Inside a pulse generator, two output sockets carrying up to 3,000 V pass through a front panel. This part encloses the panel's back and lets the sockets' nuts clamp everything to the housing. Depths run horizontally back from the housing's outer face, midway between the sockets.
- Housing: wall 3 mm thick, leaning back 17° from vertical, with a round-ended opening of 69.4×29.4 mm.
- Panel: two wells, 25.5 mm across and 40 apart, end 21 mm deep. Under one, 10 mm right of the middle, is a rough gate mark less than 1 mm high.
- Sockets: M12 x 1 threads on the wells' axes, ending 33 mm deep; nuts 6 mm thick on wave washers 24 mm across and 0.5 thick.
- Room: 45 mm to the right of centre, 26 above.
- Pulling out both leads loads it with 2 × 14 = 28 N forward.
- 1,000 a year; tooling is spread over three years.

The clamp has to insulate, so it is a cup of PC V0, injection moulded, with walls and floor of 3 mm.

Its rim is cut at 17° and sits flat on the leaning wall. The upper side is therefore only about 16 mm high, the lower one 27. Inside, the rim is about 70.6 x 30.6 mm, so it lands just outside the housing's opening, on solid wall.

The floor starts 21.4 mm deep, 0.4 behind the wells. Without that gap the floor could meet the wells first, and the nuts would no longer press the rim on the housing. A pocket 0.6 mm deep gives the panel's gate mark room as well.

Two 12.3 mm holes pass the threads. Behind the floor, 33 − 24.4 = 8.6 mm of thread remain for 6.5 mm of washer and nut. The outer edge is rounded by 4 mm, which still leaves a flat seat for the 24 mm washers. Sides lean 1° for release.

The part in FreeCAD (millimetres):

```python
"""Socket guard. An insulating cup behind the wells: the sockets' nuts draw it against the shell.

Drawn with its open side up: Z points out of the housing's front, so depths are negative, Y points up in the housing and X to the right, seen from the front.
"""

import math

import FreeCAD as App
import Part
from FreeCAD import Vector

WALL = 3
LEAN = 17
SOCKET_PITCH = 40
PANEL_W = 72
PANEL_H = 32
WELL_DEPTH = 19
WELL_WALL = 2
SOCKET_THREAD = 12
GUARD_WALL, GUARD_Z = 3, -WELL_DEPTH - WELL_WALL - 0.4  # 0.4 off the wells, so that its rim always bears
PANEL_GATE = (10, 0)  # under a well; its vestige stands in a pocket of the guard
WELLS = [(x * SOCKET_PITCH / 2, 0) for x in (-1, 1)]


def under_face(depth):
    space = Part.makeBox(200, 200, 100, Vector(-100, -100, -depth - 100))
    space.rotate(Vector(0, 0, 0), Vector(1, 0, 0), -LEAN)
    return space


def slot(length, width, z):
    r = width / 2
    x = length / 2 - r
    return Part.Wire([
        Part.LineSegment(Vector(-x, -r, z), Vector(x, -r, z)).toShape(),
        Part.Arc(Vector(x, -r, z), Vector(x + r, 0, z), Vector(x, r, z)).toShape(),
        Part.LineSegment(Vector(x, r, z), Vector(-x, r, z)).toShape(),
        Part.Arc(Vector(-x, r, z), Vector(-x - r, 0, z), Vector(-x, -r, z)).toShape(),
    ])


def guard_block(inset=0):
    z = GUARD_Z - GUARD_WALL + inset
    length, width = PANEL_W + 4 - 2 * inset, PANEL_H + 4 - 2 * inset
    height = 2 * WELL_DEPTH
    draft = height * math.tan(math.radians(1))
    block = Part.makeLoft(
        [slot(length, width, z), slot(length + 2 * draft, width + 2 * draft, z + height)],
        True,
        True,
    )
    bottom = [e for e in block.Edges if abs(e.CenterOfMass.z - z) < 0.01]
    return block.makeFillet(GUARD_WALL + 1 - inset, bottom)


p = guard_block().cut(guard_block(GUARD_WALL))
p = p.cut(Part.makeCone(4 / 2, 5 / 2, 0.6, Vector(*PANEL_GATE, GUARD_Z - 0.6)))
p = p.common(under_face(WALL))
for x, y in WELLS:
    p = p.cut(Part.makeCylinder(SOCKET_THREAD / 2 + 0.15, GUARD_WALL + 2, Vector(x, y, GUARD_Z - GUARD_WALL - 1)))

result = p.removeSplitter()
Part.show(result)
```
